One gear housing serves two joints of a robot arm; 40 are needed a year. Datum: output axis z, wheel's middle z = 0, worm parallel to x at y = 72.

- Wheel: 118 mm across, 28 wide, fitted from behind.
- Worm: 44 mm across. Its bearings, 47 × 14, lie at x = ±53 to ±67. Motor and cap, up to 76 mm across, seat at x = ±72 with six M5 on a 62 circle; their 47 mm spigots reach in to the bearings.
- Rear cover: at z = −42, 120 mm spigot, M8 at (±52, ±52).
- Front neighbour: at z = 48, 80 mm spigot, M10 at (±61, −38) and (±45, 98).
- Foot: at y = −66, M10 at x = ±58, z = −14 and 28.
- Roof plate: at y = 118, M6 at x = 10 and 55, z = −25.
- Peak load: 800 N m, with 14.8 kN along the worm.
- Grease-filled, outdoors.

Six faces carry neighbours, and the worm's bores must lie true to the wheel's. I mill the housing from one block of 6061-T6, 144 × 184 × 90 mm. Casting would need tools and still leave every face to machine.

A 120 mm chamber, 60 mm deep from behind, clears the wheel by 1 mm and centres the rear cover. Its wall is thinnest at the foot, 6 mm.

The worm's 45 mm bore runs right through and breaks into the chamber, where the teeth mesh. Bearing seats of 47 mm open at both ends, so the worm and its bearings go in from outside. The worm's thrust goes into the cap or the motor flange: 14.8 kN over six M5 screws is 2.5 kN each.

An 80 mm bore in front centres the neighbour's spigot. Two plugged M6 ports reach the gears: grease goes in at the side, and air leaves through the foot, where the plug must lie flush. A neighbour on the foot covers this vent, so the housing must be filled before it is bolted on; grease pumped in later would press on the seals.

The part in CadQuery (millimetres):

```python
"""Worm housing. The turret and the shoulder have the same housing."""

import cadquery as cq

BEARINGS = {"32010": (50, 80, 20), "7204": (20, 47, 14)}  # bore, outside, width
LEAD_IN = 0.5
module, worm_d, centres = 4, 36, 72
chamber, floor = 120, 18
front, back, half, low, high = 48, -42, 72, -66, 118
front_bearing, worm_bearing = "32010", "7204"
cap_pcd, cap_screw, cap_screws = 62, 5, 6
cover_pitch, cover_screw = 52, 8
SEAL_ROOM = 6
GREASE_PORT = (-49, -3)
GREASE_VENT = (30, -3)
FACE_SCREWS = [(-61, -38), (61, -38), (-45, 98), (45, 98)]
FOOT_X = 58
HOUSING_FEET = (-14, 28)
ROOF_X = (10, 55)
HOUSING_ROOF = -25


def holes(d, start, end, at=((0, 0),), axis="z"):
    """Round cutters along an axis; their places are in the other two axes, in order."""
    plane, origin, way = {
        "x": ("YZ", (start, 0, 0), 1),
        "y": ("XZ", (0, start, 0), -1),
        "z": ("XY", (0, 0, start), 1),
    }[axis]
    return cq.Workplane(plane, origin=origin).pushPoints(list(at)).circle(d / 2).extrude(way * (end - start))


housing = (
    cq.Workplane("XY", origin=(0, (low + high) / 2, back))
    .rect(2 * half, high - low)
    .extrude(front - back)
    .edges("|Z")
    .fillet(2)
)

# gear chamber and output bearing, each with a lead-in at its mouth
_, outside, width = BEARINGS[front_bearing]
largest = cq.selectors.RadiusNthSelector(-1)
housing = (
    housing.cut(holes(chamber, back, floor))
    .faces("<Z").edges(largest).chamfer(LEAD_IN)
    .cut(holes(outside - 7, floor, front))  # room for a bearing's cage; here the bore takes only the neighbour's spigot, and the bearing sits in the neighbour
    .cut(holes(outside, front, front - SEAL_ROOM - width))
    .faces(">Z").edges(largest).chamfer(LEAD_IN)
)

cover_screws = [(x, y) for x in (-cover_pitch, cover_pitch) for y in (-cover_pitch, cover_pitch)]
housing = housing.cut(holes(cover_screw, back, back + 2.1 * cover_screw + 1, cover_screws))

# worm bore, with a bearing seat and cap screws at each end
worm_axis = [(centres, 0)]
_, bearing, bearing_width = BEARINGS[worm_bearing]
worm_seat = half - 5 - bearing_width
housing = housing.cut(holes(worm_d + 2 * module + 1, -half, half, worm_axis, "x"))
for s, side in ((-1, "<X"), (1, ">X")):
    housing = (
        housing.cut(holes(bearing, s * half, s * (worm_seat - 0.5), worm_axis, "x"))
        .faces(side).edges(largest).chamfer(LEAD_IN)
        .cut(
            cq.Workplane("YZ", origin=(s * half, centres, 0))
            .polarArray(cap_pcd / 2, 0, 360, cap_screws)
            .circle(cap_screw / 2)
            .extrude(-s * 13)
        )
    )

# holes for M6 grease plugs, and the way on from them to the gear chamber
housing = (
    housing.cut(holes(6, -half, -half + 12, [GREASE_PORT], "x"))
    .cut(holes(4.5, -half + 12, -30, [GREASE_PORT], "x"))
    .cut(holes(6, low, low + 12, [GREASE_VENT], "y"))  # opens in the foot, so its plug must lie flush
    .cut(holes(4.5, low + 12, -48, [GREASE_VENT], "y"))
)

# mounting screws in the front, the foot and the roof
housing = (
    housing.cut(holes(10, front, front - 21, FACE_SCREWS))
    .cut(holes(10, low, low + 19, [(x, z) for x in (-FOOT_X, FOOT_X) for z in HOUSING_FEET], "y"))
    .cut(holes(6, high, high - 13, [(x, HOUSING_ROOF) for x in ROOF_X], "y"))
)

result = housing
```
